- 300 a year, for a parcel drone whose battery is held by two sprung pins.
- The part joins both pins under the belly, so that one hand draws them together while the other pulls the battery out aft.
- Datum: the pins' lower shoulders, midway between them.
- The pins stand 80 mm apart across the aircraft. Each ends in an M4 stud, 8 mm long, that points down from its shoulder; a 5 mm high lock nut must fit on it.
- Stroke: 5 mm down.
- Load: a hard pull of 50 N, in the middle.
- Room: the hull is 15 mm above. A motor, 16 mm across, lies 17 mm below on the centre line and ends 8 mm aft of the pins. Fingers come from the tail.
- Outdoors, wet, used with gloves.

Everything mates in one plane, so a flat laser-cut plate does the job without a bend. It is 6061-T6, 1.9 mm thick, anodised against rain. With the 5 mm nut it takes 6.9 mm of the 8 mm stud.

The bar is 14 mm wide with round ends, 94 mm overall. A tab 40 mm wide reaches 20 mm aft of the pins' line, past the end of the motor, where a gloved finger can hook over it. Its corners, and those where it joins the bar, have 5 mm radii.

The holes are 4.5 mm for M4 studs, so that small errors in the pins' spacing don't make them bind.

At 50 N each pin takes 25 N. The moment is highest in the middle, 25 × 40 = 1,000 N mm. There the tab widens the section to 27 × 1.9 mm, which gives 62 MPa.

The part in CadQuery (millimetres):

```python
"""Catch bar. One hand pulls both plungers by it, and the other draws the battery.
The origin is on its underside, midway between the pins, whose shoulders bear on its top at z = 1.9; +y points aft."""

import cadquery as cq

CLEAR = {2.5: 2.9, 3: 3.4, 4: 4.5}  # ISO 273 medium
PLATE = 1.9
PLUNGER_AT = (40, 140)
CATCH_BAR_W = 14
CATCH_TAB = (40, 20)

tab = cq.Workplane("XY").rect(*CATCH_TAB, centered=(True, False)).extrude(PLATE)

bar = (
    cq.Workplane("XY")
    .slot2D(2 * PLUNGER_AT[0] + CATCH_BAR_W, CATCH_BAR_W)
    .extrude(PLATE)
    .union(tab)
    .edges("|Z")
    .edges(cq.selectors.BoxSelector((-CATCH_TAB[0] / 2 - 1, 0, -1), (CATCH_TAB[0] / 2 + 1, CATCH_TAB[1] + 1, PLATE + 1)))
    .fillet(5)
    .faces(">Z")
    .workplane(origin=(0, 0, 0))
    .rarray(2 * PLUNGER_AT[0], 1, 2, 1)
    .hole(CLEAR[4])
)

result = bar
```
